This contact presses on the minus end of a C cell in a toy's battery box and passes 0.85 A to a soldered wire. The cell's axis lies 20.6 mm above a flat boss, whose 2.2 mm screw sits 4.5 mm inboard of the end of the longest cell (50 mm), and a slot 8.6 mm wide, up to 29 mm above the boss, lets the contact flex out through the box's end wall. The longest cell can shift 1 mm toward the contact before the box stops it. Cells drop in from above, may be as short as 48.6 mm with the cap sunk by 0.9 mm, and still need at least 1.5 N; 100,000 contacts are wanted a year.

A coil spring would need a second piece to carry the wire, so I use one leaf with its own foot. It is phosphor bronze, 0.5 mm thick and 8 mm wide, stamped, formed and nickel plated.

A flat leaf would rest on the rim of a sunk cap and miss the metal. This one has a nose on the cell's axis that stands 2 mm out of the leaf, with a 30 degree slope below it. Above it, a 40 degree lead-in lets the cell push the leaf aside as it drops in.

The leaf is formed 10 degrees further in than it sits, so it follows a short cell. I estimate 7 N on the longest cell and 2 N on the shortest. At the foot's bend 7 N x 20.6 mm / 0.33 mm³ gives about 430 MPa. A knock can push the longest cell 1 mm further back. The leaf gains 5 N over 1.4 + 0.9 = 2.3 mm, or 2.2 N/mm, so that makes 9.2 N and about 570 MPa. The strip must therefore be spring-hard, with a yield strength of at least 600 MPa. The 13 mm foot has a 2.5 mm hole for the screw and a 1 mm hole for the wire.

The part in build123d (millimetres):

```python
"""Minus contact, drawn as it sits on the longest cell.
It is made with the leaf 10 degrees further in (free), at 80 degrees to the foot instead of 90; made as drawn, it would not press.
Up is +y: the boss's face is at y = -8 and the cell's axis at y = 12.6. +z points out of the box, and the longest cell ends at z = -2."""

import math
from collections import namedtuple
from functools import partial
from build123d import *

DRAFT = 1.0
Screw = namedtuple("Screw", "d head high pilot clear well boss")
SMALL = Screw(2.2, 4.2, 1.8, 1.7, 2.5, 4.7, 4.8)  # tapping screw 2.2
CELL_LONG = 50.0
CELL_X = 13.4
CELL_Y = 12.6
CELL_Z = 79.0
CONTACT_T = 0.5
CONTACT_WIDE = 8.0
CONTACT_Y = -8.0
CONTACT_Z = 26.0
CONTACT_SCREW = 19.5
Round = namedtuple("Round", "u v d")
AXES = {"x": Vector(1, 0, 0), "y": Vector(0, 1, 0), "z": Vector(0, 0, 1)}


def tan(degrees):
    return math.tan(math.radians(degrees))


def flipped(outline):
    return outline._replace(u=-outline.u) if isinstance(outline, Round) else [(-p[0], *p[1:]) for p in outline[::-1]]


def sketch(outline, inset=0.0):
    """The face of a circle, or of corners (u, v) or (u, v, radius), moved in by inset."""
    if isinstance(outline, Round):
        return Face(Wire.make_circle(outline.d / 2 - inset, Plane(origin=(outline.u, outline.v, 0))))
    if sum(a[0] * b[1] - b[0] * a[1] for a, b in zip(outline, outline[1:] + outline[:1])) < 0:
        outline = outline[::-1]
    spots, corners = [Vector(*p[:2]) for p in outline], []
    for k, spot in enumerate(spots):
        come, go = (spot - spots[k - 1]).normalized(), (spots[(k + 1) % len(spots)] - spot).normalized()
        bend = math.atan2(come.cross(go).Z, come.dot(go))
        inward = Vector(-come.Y - go.Y, come.X + go.X).normalized()
        spot += inward * (inset / math.cos(bend / 2))
        r = max(outline[k][2] - math.copysign(1, bend) * inset, 0) if len(outline[k]) > 2 and outline[k][2] else 0
        reach, rise = r * abs(math.tan(bend / 2)), math.copysign(r / math.cos(bend / 2) - r, bend)
        corners.append((spot - come * reach, spot + inward * rise, spot + go * reach) if r > 0.05 else (spot,))
    edges = []
    for corner, following in zip(corners, corners[1:] + corners[:1]):
        if len(corner) == 3:
            edges.append(Edge.make_three_point_arc(*corner))
        if (following[0] - corner[-1]).length > 1e-6:
            edges.append(Edge.make_line(corner[-1], following[0]))
    return Face(Wire(edges))


def pad(axis, start, end, *outlines, draft=DRAFT, inset=0.0, tip=False, mode=Mode.ADD):
    """Extrudes outlines along an axis, narrowing by the draft; with tip they give the size at the end.
    Outlines are (y, z) for x, (x, z) for y and (x, y) for z."""
    way, long = math.copysign(1, end - start), abs(end - start)
    hand = -way if axis == "y" else way
    plane = Plane(AXES[axis] * start, AXES["y" if axis == "x" else "x"] * hand, AXES[axis] * way)
    faces = [sketch(o if hand > 0 else flipped(o), inset - tip * long * tan(draft)) for o in outlines]
    add(plane * extrude(faces, amount=long, taper=draft, mode=Mode.PRIVATE), mode=mode)


cut = partial(pad, mode=Mode.SUBTRACT)
PLUS_ENDS = (1, -1)  # two cells lie side by side in the box: the one at +x has its plus end toward +z, the other, which this contact serves, toward -z
PLUS_TAG, MINUS_TAG = [(s * CELL_X - 2, CELL_Z + CONTACT_Z - 11) for s in PLUS_ENDS]
CONTACT_R = 2 * CONTACT_T
CONTACT_FOOT = 13.0
CONTACT_HOLES = [Round(0, CONTACT_SCREW - CONTACT_Z, SMALL.clear), Round(PLUS_TAG[0] - CELL_X, PLUS_TAG[1] - CELL_Z - CONTACT_Z, 1)]
NOSE = 2 * CONTACT_Z - CELL_LONG + 0.3  # to the corner of its rounded tip
Leaf = namedtuple("Leaf", "face free")
MINUS_LEAF = Leaf([(CELL_Y - NOSE / tan(30), 0), (CELL_Y, -NOSE), (CELL_Y + 7, 7 * tan(40) - NOSE)], 10.0)


def contact_face(leaf, foot):
    """The corners of a contact's inner face, each with the angle that it turns to the right."""
    spots = [Vector(p) for p in ((CONTACT_Y, -foot), (CONTACT_Y, 0), *leaf.face)]
    ways = [(b - a).normalized() for a, b in zip(spots, spots[1:])]
    return [(spot, come, go, math.degrees(math.atan2(go.cross(come).Z, come.dot(go)))) for spot, come, go in zip(spots, ways[:1] + ways, ways + ways[-1:])]


def contact_side(leaf, foot):
    """The side view of a contact: a foot on its boss, the leaf along z = 0, and a lead-in."""
    inner, outer = [], []
    for spot, come, go, angle in contact_face(leaf, foot):
        back = spot + Vector(-come.Y - go.Y, come.X + go.X).normalized() * (CONTACT_T / math.cos(math.radians(angle / 2)))
        radii = (CONTACT_R, CONTACT_R + CONTACT_T)[::1 if angle > 0 else -1] if abs(angle) > 1 else (0, 0)
        inner.append((spot.X, spot.Y, radii[0]))
        outer.append((back.X, back.Y, radii[1]))
    return inner + outer[::-1]


leaf = MINUS_LEAF

with BuildPart() as p:
    pad("x", -CONTACT_WIDE / 2, CONTACT_WIDE / 2, contact_side(leaf, CONTACT_FOOT), draft=0)
    cut("y", CONTACT_Y + 1, CONTACT_Y - 1, *CONTACT_HOLES, draft=0)

result = p.part
```
